Needed: 100,000 a year of the front shell for a shuffling toy robot's left leg, the side that buyers see. It is fixed to a lever inside the leg through three ears, 2 mm thick with 5.6 mm holes, the lower two slotted upright; from the middle of the ankle pin these lie 119, 93 and 29 mm up, and 2.8 mm inward, 0.6 mm outward and 9.1 mm outward. A rear shell clamps them from behind with 2.6 × 8 tapping screws. The foot stays level while the leg rocks 6.6° each way on the pin, and a tongue on the foot, 15 mm wide and turned out 15°, stands 14 to 35 mm ahead of the pin and reaches 11.3 mm above it, about 7 mm outward. The thigh's inner side swings past the pelvis, whose flank lies 24 mm inward of the pin's middle; at the hip, 145 mm above the pin, an 8.4 mm boss for the lever's rod ends 21.6 mm inward. Expect drops and kicks.

The shell is ABS with 1.5 mm walls, drawn straight off its core; a 3 mm hole in the thigh's inner side needs a side pin. The side faces of the five discs at knee, ankle and thigh lie along the draw, where a middle sunk by even 0.25 mm would catch in the cavity. So their middles start flush with the rims and only rise from there. I ask the rear shell's designer for the same faces, so that its halves draw too and meet these without a step. The knee doesn't bend, so a plate raised 3 mm, round discs at knee and ankle, and panel lines 0.4 mm deep give the look of joints at no cost in pieces.

Three stout bosses hold the shell to the lever. Each has a 5.4 mm tip, 1 mm long, that enters an ear, and a 6.4 mm shoulder that bears on it. The tip locates and the shoulder clamps, so the screw isn't loaded sideways. Their pilot holes are 20.4 to 22.7 mm deep and run on to 1.5 mm from the outside, which is the wall's own thickness. Holes of 18.6 mm would end 3.3 to 5.6 mm short of it, and such lumps leave sink marks on the side that buyers see. The bosses' 2.6 mm walls still leave faint rings, so I give the face a fine matt texture to hide them, and ask for the same on the rear shell.

The foot's tongue would strike a closed shin as the leg rocks. I open the shin's lower front by 20 mm, up to 14.5 mm above the pin, and the tongue fills the gap from outside. Lips of 1 mm along the seam keep the edges flush with the rear shell. On the inner side of the shin the whole wall laps by 1.2 mm.

The part in CadQuery (millimetres):

```python
"""Left leg front, as it stands on the robot: z is the height from the floor, +x is outward and the front faces -y. The middle of the ankle pin lies at (43.5, -6, 39).
The outside has a fine matt texture, which hides faint rings over the screw bosses."""

import math
import cadquery as cq

WALL = 1.5
SHELL_DRAFT, END_DRAFT, RIB_DRAFT = 2, 1, 0.6
PARTING = -1.2  # the mould's parting runs this deep inside a shell's wall
LIP_IN, LIP_HIGH = 0.8, 1  # a lip on each front shell, so far inside its skin, laps into the back shell; its stretches are boxes (x from, to, z from, to)
LINE_WIDTH, LINE_DEPTH = 0.8, 0.4  # panel lines
PILOT_D = 2.05
BOSS_D, SPIGOT = 5.4, 1
LEG_Y = -6
KNEE_Z = 103
ANKLE_Z = 39
ANKLE_X = 43.5
LEG = [(29, 18.5, 17, 25, 43.5), (46, 21, 19.5, 25, 43.5), (60, 24, 21.5, 25.5, 43), (75, 25.5, 22.5, 26, 42.5), (90, 23.5, 22, 25, 41), (100, 20.5, 20.5, 23, 39.5),
       (114, 20, 22.5, 22.5, 38.5), (135, 20.6, 24.5, 23, 36.8), (155, 19.3, 24, 24.5, 34), (172, 14.6, 20.3, 25, 30.4), (186, 11.6, 15, 25.5, 29.3)]
LEG_FULLNESS, LEG_SKEW, THIGH_FLAT, THIGH_LEDGE, THIGH_NOTCH = 2.5, 4, 20.3, 142, 177
THIGH_NOTCH_DEEP = 2.7
KNEE_X, KNEE_HALF, KNEE_R, ANKLE_HALF, ANKLE_R = 39.3, 23.3, 11.4, 25.8, 14
KNEE_PLATE = [(29.5, 123.5, 1), (53.5, 126, 1), (57.5, 112), (57, 101, 3), (42, 96, 25), (26, 98.5, 8), (21.5, 102, 2), (22.5, 107)]
THIGH_PLATE = [(38, 172), (46.5, 169.5), (55, 155, 40), (61, 135), (57.5, 129), (38, 129)]
KNEE_HIGH, THIGH_DISC = 3, (55.5, 147.5)
SHIN_LINES = [[(25, 90), (34, 69, 3), (57, 70.5, 3), (61, 90)], [(43, 95.5), (44.2, 77, 1.9), (48.4, 77, 1.9), (47.4, 95.5)]]
SEAM_TAB, TAB_HIGH = (10, 30, 57, 69), 1.2  # on the shin's inner side the front shell's whole wall laps into the back one
LEG_LIPS = [(10, 30, 71, 90), (55, 75, 54, 90), (10, 75, 116, 128)]
TONGUE_NOTCH, DRAIN_AT, DRAIN_D = (40, 60.2, 53.5), (-13, 115), 3
LEVER_X = 26.8
LEVER_CRANK = (176, 50)
EAR_OUT = 11.5
LEG_SCREW_Z = (158, 132, 68)


def box_outline(u0, u1, v0, v1, radius=0):
    return [(u0, v0, radius), (u1, v0, radius), (u1, v1, radius), (u0, v1, radius)]


def shifted(points, by, closed=True):
    """A line of points (u, v, corner radius) moved to its right."""
    flat, out = [cq.Vector(p[0], p[1], 0) for p in points], []
    for k, p in enumerate(flat):
        a, b = (p - flat[k - 1]).normalized(), (flat[(k + 1) % len(flat)] - p).normalized()
        a, b = (b if not closed and k == 0 else a), (a if not closed and k == len(flat) - 1 else b)
        spot = p + cq.Vector(a.y + b.y, -a.x - b.x, 0) * (by / (1 + a.dot(b)))
        radius = points[k][2] if len(points[k]) > 2 else 0
        out.append((spot.x, spot.y, max(radius + by * math.copysign(1, a.cross(b).z), 0.2) if radius else 0))
    return out


def grown(points, by):
    area = sum(a[0] * b[1] - a[1] * b[0] for a, b in zip(points, points[1:] + points[:1]))
    return shifted(points if area > 0 else points[::-1], by)


def outline(points, y):
    """A closed wire through points (x, z, corner radius), square to the y axis."""
    flat, runs = [cq.Vector(p[0], y, p[1]) for p in points], []
    for k, p in enumerate(flat):
        before, after, radius = flat[k - 1], flat[(k + 1) % len(flat)], (*points[k], 0)[2]
        if not radius:
            runs.append((p,))
            continue
        half = (before - p).getAngle(after - p) / 2
        run = min(radius / math.tan(half), 0.48 * (before - p).Length, 0.48 * (after - p).Length)
        a, b = (before - p).normalized(), (after - p).normalized()
        runs.append((p + a * run, p + (a + b).normalized() * (run * (1 - math.sin(half)) / math.cos(half)), p + b * run))
    edges = []
    for run, following in zip(runs, runs[1:] + runs[:1]):
        if len(run) == 3:
            edges.append(cq.Edge.makeThreePointArc(*run))
        if (following[0] - run[-1]).Length > 1e-6:
            edges.append(cq.Edge.makeLine(run[-1], following[0]))
    return cq.Wire.assembleEdges(edges)


def prism(points, start, end, draft=0.0, true_at=None):
    """An outline drawn out along y. It narrows from start to end by the draft, and has its given size at true_at."""
    if not draft:
        return cq.Solid.extrudeLinear(cq.Face.makeFromWires(outline(grown(points, 0), start)), cq.Vector(0, end - start, 0))
    true_at, slope = start if true_at is None else true_at, math.copysign(math.tan(math.radians(draft)), (end - start) * draft)
    return cq.Solid.makeLoft([outline(grown(points, (true_at - at) * slope), at) for at in (start, end)], True)


def smooth(rows, count):
    """Rows at even steps, on curves that pass through the given ones without overshoot."""
    steps = [math.hypot(b[0] - a[0], max(abs(v - u) for u, v in zip(a[1:], b[1:]))) for a, b in zip(rows, rows[1:])]
    rates = [[(v - u) / h for u, v in zip(a, b)] for a, b, h in zip(rows, rows[1:], steps)]
    slopes = [rates[0], *([2 * p * q / (p + q) if p * q > 0 else 0 for p, q in zip(a, b)] for a, b in zip(rates, rates[1:])), rates[-1]]
    out = []
    for i in range(count):
        s, k = i * sum(steps) / (count - 1), 0
        while k < len(steps) - 1 and s > steps[k]:
            s, k = s - steps[k], k + 1
        t, h = s / steps[k], steps[k]
        out.append([(1 + 2 * t) * (1 - t) ** 2 * a + t * (1 - t) ** 2 * h * p + t * t * (3 - 2 * t) * b + t * t * (t - 1) * h * q
                    for a, b, p, q in zip(rows[k], rows[k + 1], slopes[k], slopes[k + 1])])
    return out


def offset_rows(rows, by):
    """Rows (z, half width, front, back, centre) of the surface that lies so far outside."""
    out = []
    for k, row in enumerate(rows):
        a, b = rows[max(k - 1, 0)], rows[min(k + 1, len(rows) - 1)]
        slopes = [(b[i] - a[i]) / (b[0] - a[0]) for i in (1, 2, 3)]
        mean = sum(slopes) / 3
        rise = -by * mean / math.hypot(1, mean)
        out.append((row[0] + rise, *(r + by * math.hypot(1, s) + s * rise for r, s in zip(row[1:4], slopes)), row[4]))
    return out


def arch(x, y, z, half, depth, fullness, lean=0.0, skew=0.0, tilt=0.0):
    """Half a section, from x + half round to x - half. Fullness 2 is an ellipse; its flanks lean in for draft, and its crown lies skew to the side."""
    lean = min(lean * abs(depth), 0.5 * half)
    turns = [k * math.pi / 200 for k in range(201)]
    rises = [math.sin(t) ** (2 / fullness) if 0 < k < 200 else 0 for k, t in enumerate(turns)]
    fine = [cq.Vector(x + (half - lean * r) * math.copysign(abs(math.cos(t)) ** (2 / fullness), math.cos(t)) + skew * r ** 4, y + depth * r, z + tilt * abs(depth) * r) for t, r in zip(turns, rises)]
    run = [0.0]
    for a, b in zip(fine, fine[1:]):
        run.append(run[-1] + (b - a).Length)
    points = [fine[0]]
    for k in range(1, 12):
        s = run[-1] * k / 12
        i = sum(r <= s for r in run) - 1
        points.append(fine[i] + (fine[i + 1] - fine[i]) * ((s - run[i]) / (run[i + 1] - run[i])))
    points.append(fine[-1])
    ways = [cq.Vector(-lean, way * depth, way * tilt * abs(depth)).normalized() * (run[-1] / 12) for way in (1, -1)]
    return cq.Edge.makeSpline(points, tangents=ways, parameters=[float(k) for k in range(13)], scale=False)


def leg_skin(by):
    """The front of the leg's sculpted body, lofted through rows (z, half width, front, back, centre x) and grown by so much. It reaches a little past its seam."""
    past = 1 - 0.2 * by
    laid = offset_rows(smooth(LEG, 20), by)
    if by < 0:
        for k, near, move in ((0, 1, by), (-1, -2, -by)):
            share = (LEG[k][0] + move - laid[k][0]) / (laid[near][0] - laid[k][0])
            laid[k] = [u + (v - u) * share for u, v in zip(laid[k], laid[near])]
    arches = []
    for z, half, front, back, x in laid:
        tilt = math.tan(math.radians(END_DRAFT)) * (1 - 2 * (z - laid[0][0]) / (laid[-1][0] - laid[0][0]))
        arches.append(arch(x, LEG_Y + past, z, half, -(front + past), LEG_FULLNESS, math.tan(math.radians(SHELL_DRAFT)), LEG_SKEW, tilt))
    # only the sculpted face of the loft is kept; flat faces close its ends and its back
    loft = cq.Solid.makeLoft([cq.Wire.assembleEdges([edge]) for edge in arches])
    skin = next(face for face in loft.Faces() if face.geomType() != "PLANE")
    chords = [cq.Edge.makeLine(arches[k].endPoint(), arches[k].startPoint()) for k in (0, -1)]
    rims = [edge for edge in skin.Edges() if abs(edge.positionAt(0.5).y - LEG_Y - past) < 0.01]
    wires = [[arches[0], chords[0]], [arches[-1], chords[1]], [*rims, *chords]]
    caps = [cq.Face.makeFromWires(cq.Wire.assembleEdges(edges)) for edges in wires]
    return cq.Solid.makeSolid(cq.Shell.makeShell([skin, *caps])).fix()


def line(path, start, end, width=LINE_WIDTH):
    """A thin wall along an open path, to cut a panel line with."""
    return cq.Workplane(obj=prism(shifted(path, width / 2, False) + shifted(path, -width / 2, False)[::-1], start, end))


def seam_strips(outer, inner, stretches, start, end):
    """What lies between two offsets of the leg's skin on its seam, drawn out along y."""
    outside, inside, strips = leg_skin(outer), leg_skin(inner), []
    for box in stretches:
        band = cq.Face.makeFromWires(outline(box_outline(*box), LEG_Y)).intersect(outside).cut(inside)
        strips += [cq.Solid.extrudeLinear(face.translate(cq.Vector(0, start, 0)), cq.Vector(0, end - start, 0)) for face in band.Faces()]
    return strips


def screw_boss(at, reach):
    """The boss that a screw cuts its thread in, and its pilot hole. It has a shoulder, for a lever's ear, and its hole runs as deep as the boss, to be ended at the shell's wall."""
    wider, root = reach * math.tan(math.radians(RIB_DRAFT)), BOSS_D / 2 + 0.5
    boss = [(0, 0), (BOSS_D / 2 - 0.3, 0), (BOSS_D / 2, -0.4), (BOSS_D / 2, -SPIGOT), (root, -SPIGOT), (root + wider, -reach), (0, -reach)]
    hole = [(0, 0.5), (PILOT_D / 2 + 0.5, 0.5), (PILOT_D / 2, -0.4), (PILOT_D / 2 - reach / 105, -reach), (0, -reach)]
    return [cq.Workplane("XY", origin=at).polyline(profile).close().revolve(360, (0, 0), (0, 1)) for profile in (boss, hole)]


def disc(centre, way, radius, high, by=0.0, dome=0.0):
    """A bevelled styling disc, whose middle only rises from its rim, as a sunk one would catch in the mould; its face lies so high above centre. Shrunk by so much, it is the room inside."""
    r, face = radius + by, high + by
    plane = cq.Plane(centre, (0, 1, 0), cq.Vector(0, 1, 0).cross(cq.Vector(*way)))
    profile = cq.Workplane(plane).polyline([(0, by), (r, by), (r - 0.1, face - 0.3 * radius), (r - 0.22 * radius, face - 0.14)])
    if by:
        profile = profile.lineTo(0, face + 0.15)
    elif dome:
        profile = profile.lineTo(0.52 * r, face).threePointArc((0.3 * r, face + 0.67 * dome), (0, face + dome))
    else:
        profile = profile.lineTo(0.52 * r, face).lineTo(0, face + 0.2)
    return profile.close().revolve(360, (0, 0), (0, 1))


def lever_x(z):
    """The middle of the lever, which is cranked outward from the hip to the ankle."""
    return LEVER_X + (ANKLE_X - LEVER_X) * min(max((LEVER_CRANK[0] - z) / (LEVER_CRANK[0] - LEVER_CRANK[1]), 0), 1)


LEG_SCREWS = [(lever_x(z) + EAR_OUT, LEG_Y, z) for z in LEG_SCREW_Z]
LEG_DISCS = [(x, z, half, r, way) for x, z, half, r in ((KNEE_X, KNEE_Z, KNEE_HALF, KNEE_R), (ANKLE_X, ANKLE_Z, ANKLE_HALF, ANKLE_R)) for way in (1, -1)]


def leg_discs(by):
    return [disc((x + way * 14, LEG_Y, z), (way, 0, 0), r, half - 14, by, dome=0.65) for x, z, half, r, way in LEG_DISCS]


def disc_nicks():
    """A line across the front of each disc's rim."""
    nicks = [line([(x + way * (half - 0.3 * r), z + r / 4), (x + way * (half + 1), z + r / 4)], LEG_Y - 0.58 * r, LEG_Y - r - 1) for x, z, half, r, way in LEG_DISCS]
    return [nick.cut(rest) for nick, rest in zip(nicks, leg_discs(-LINE_DEPTH))]


def leg_body(by):
    """The leg with its knee and ankle discs and the plate on the thigh; the thigh is flat where it passes the pelvis."""
    plate = cq.Solid.makeLoft([outline(grown(THIGH_PLATE, by - inset), LEG_Y - depth) for depth, inset in ((-0.5, 0), (9 + by / 3, 0.3), (12.5 + by, 2.6))], True)
    knee = cq.Workplane(obj=leg_skin(KNEE_HIGH + by)).intersect(cq.Workplane(obj=prism(grown(KNEE_PLATE, by), LEG_Y - 2, -36, 3, -22)))
    notch = [] if by else [(THIGH_FLAT, THIGH_NOTCH), (THIGH_FLAT + THIGH_NOTCH_DEEP, THIGH_NOTCH)]
    flat = [(5, THIGH_LEDGE - 6.5), (THIGH_FLAT, THIGH_LEDGE), *notch, (THIGH_FLAT + THIGH_NOTCH_DEEP * bool(notch), 195), (5, 195)]
    body = cq.Workplane(obj=leg_skin(by))
    for part in (*leg_discs(by), knee, plate):
        body = body.add(part)
    return body.combine().cut(cq.Workplane(obj=prism(grown(flat, -by), LEG_Y + 3, LEG_Y - 30, -RIB_DRAFT, LEG_Y)))


inside = leg_skin(-WALL)
# carries the leg's hollow on down between the ankle discs
ankle_opening = cq.Solid.extrudeLinear(cq.Workplane(obj=inside).faces("<Z").val(), cq.Vector(0, 0, -4))

leg = (
    leg_body(0)
    .union(disc((THIGH_DISC[0], LEG_Y, THIGH_DISC[1]), (0.96, 0, 0.28), 6, 2.8))
    .cut(leg_body(-WALL))
    .cut(cq.Workplane(obj=ankle_opening))
    .intersect(cq.Workplane("XY").box(400, 200, 600, centered=False).translate((-200, LEG_Y - 200, -100)))
)

core = leg_body(PARTING).union(cq.Workplane("XY").box(400, 200, 600, centered=False).translate((-200, LEG_Y - 0.5, -100)))
for at in LEG_SCREWS:
    boss, hole = screw_boss(at, 32)
    # the front's pilot holes end at the wall's inside, as a solid root behind it would leave a sink mark
    leg = leg.union(boss.intersect(core)).cut(hole.intersect(cq.Workplane(obj=inside)))

# the lips, and the tab on the shin
for strip in seam_strips(-LIP_IN, 0.05 - WALL, LEG_LIPS, -0.3, LIP_HIGH) + seam_strips(-0.05, 0.05 - WALL, [SEAM_TAB], -0.3, TAB_HIGH):
    leg = leg.union(cq.Workplane(obj=strip))

line_floor = cq.Workplane(obj=leg_skin(-LINE_DEPTH))
for path in SHIN_LINES:
    leg = leg.cut(line(path, LEG_Y - 4, -35).cut(line_floor))
leg = leg.cut(cq.Workplane(obj=prism(box_outline(*TONGUE_NOTCH[:2], 20, TONGUE_NOTCH[2], 1.5), LEG_Y - 9, -35, -RIB_DRAFT, -20)))
leg = leg.cut(cq.Workplane("YZ", origin=(0, *DRAIN_AT)).circle(DRAIN_D / 2).extrude(24))
for nick in disc_nicks():
    leg = leg.cut(nick)

result = leg
```
